Design a coil that locks a window crank's drive whenever the glass pushes, and frees it whenever the crank turns. Datum: spindle axis and the plate's front face.

It works in the 20.5 mm bore of a cup drawn from soft 1.5 mm steel sheet (DC01) and zinc-plated, neither hardened nor ground. Axially it has from 0.8 to 13.7 mm. Inside it turns a fork of 16.2 mm diameter.

A 5.2 mm wide wing on the spindle, reaching to 7.4 mm radius, must pull one end after about 10° of turn, in either sense, to release the coil. The fork's faces lie at ±31° from the wing's middle, set 3 mm outside the radials, and must push the same ends the other way to lock it.

Needed: 2.4 N m held both ways, with less than 1 N m of drag when cranked, over 10,000 greased cycles. We build 20,000 a year.

Pulled by an end, a coil winds smaller and slips; pushed, it opens and grips. Inturned ends on both sides make this work in either sense.

The wire is rectangular, 2 mm radially by 2.2 mm axially. It leaves 16.5 mm inside for the fork and bears on the bore with a flat face. Four turns plus 52° at 2.4 mm pitch fill the length from 1.1 to 13.3 mm. The coil stops 26° either side of the wing's middle; its ends turn in on a 2 mm bend and reach 6 mm radius, well inside the wing's tip.

Free, the coil is 0.35 mm wider than the bore, so it always touches. Closing it by that much takes 206,000 × 1.47 × 0.489 / 241 = 0.6 N m, which is the drag.

It is spring steel, coiled and hooked soft, then hardened and tempered. The hooks should yield at about 4.7 N m, twice the load; this, the grip in grease and the wear of the soft bore over the 10,000 cycles are to be tested.

The part in FreeCAD (millimetres):

```python
"""Wrap spring."""

import FreeCAD as App
import Part
from FreeCAD import Vector
from math import cos, radians, sin


def polar(radius, angle, centre=(0, 0)):
    return centre[0] + radius * cos(radians(angle)), centre[1] + radius * sin(radians(angle))


BORE = 20.5
WIRE_W, WIRE_H, WIRE_EDGE, WRAP_TURNS, WRAP_PITCH, WRAP_Z = 2, 2.2, 0.3, 4, 2.4, 2.2
TANG_AT, TANG_R, TANG_L = 26, 2, 1.2  # each end: degrees from the wing's middle, which leaves 10 to its flank; bend; straight
WRAP_R = (BORE - WIRE_W) / 2


def wire_section(start, inward, way):
    x, y = WIRE_W / 2 - WIRE_EDGE, WIRE_H / 2 - WIRE_EDGE
    corners = [
        [Vector(*polar(WIRE_EDGE, angle + step, centre), 0) for step in (0, 45, 90)]
        for angle, centre in ((0, (x, y)), (90, (-x, y)), (180, (-x, -y)), (270, (x, -y)))
    ]
    edges = []
    for i, corner in enumerate(corners):
        edges.append(Part.Arc(*corner).toShape())
        edges.append(Part.LineSegment(corner[2], corners[(i + 1) % 4][0]).toShape())
    wire = Part.Wire(edges)
    wire.Placement = App.Placement(start, App.Rotation(inward, way.cross(inward), way, "ZXY"))
    return wire


turns = WRAP_TURNS + 2 * TANG_AT / 360
coil = Part.makeHelix(WRAP_PITCH, WRAP_PITCH * turns, WRAP_R)
coil.Placement = App.Placement(Vector(0, 0, WRAP_Z), App.Rotation(Vector(0, 0, 1), -TANG_AT))
helix = coil.Edges[0]
first, last = helix.ParameterRange

wire = wire_section(helix.valueAt(first), Vector(*polar(-1, -TANG_AT), 0), helix.tangentAt(first))
spring = Part.Wire(coil).makePipeShell([wire], True, True)

for end, sense in ((first, -1), (last, 1)):
    start = helix.valueAt(end)
    way, inward = helix.tangentAt(end) * sense, Vector(*polar(-1, sense * TANG_AT), 0)
    section = Part.Face(wire_section(start, inward, way))
    centre, axis = start + inward * TANG_R, way.cross(inward)
    bend = section.revolve(centre, axis, 90)
    straight = section.rotated(centre, axis, 90).extrude(inward * TANG_L)
    tang = bend.fuse(straight).removeSplitter()
    spring = spring.fuse(tang).removeSplitter()

result = spring
Part.show(result)
```
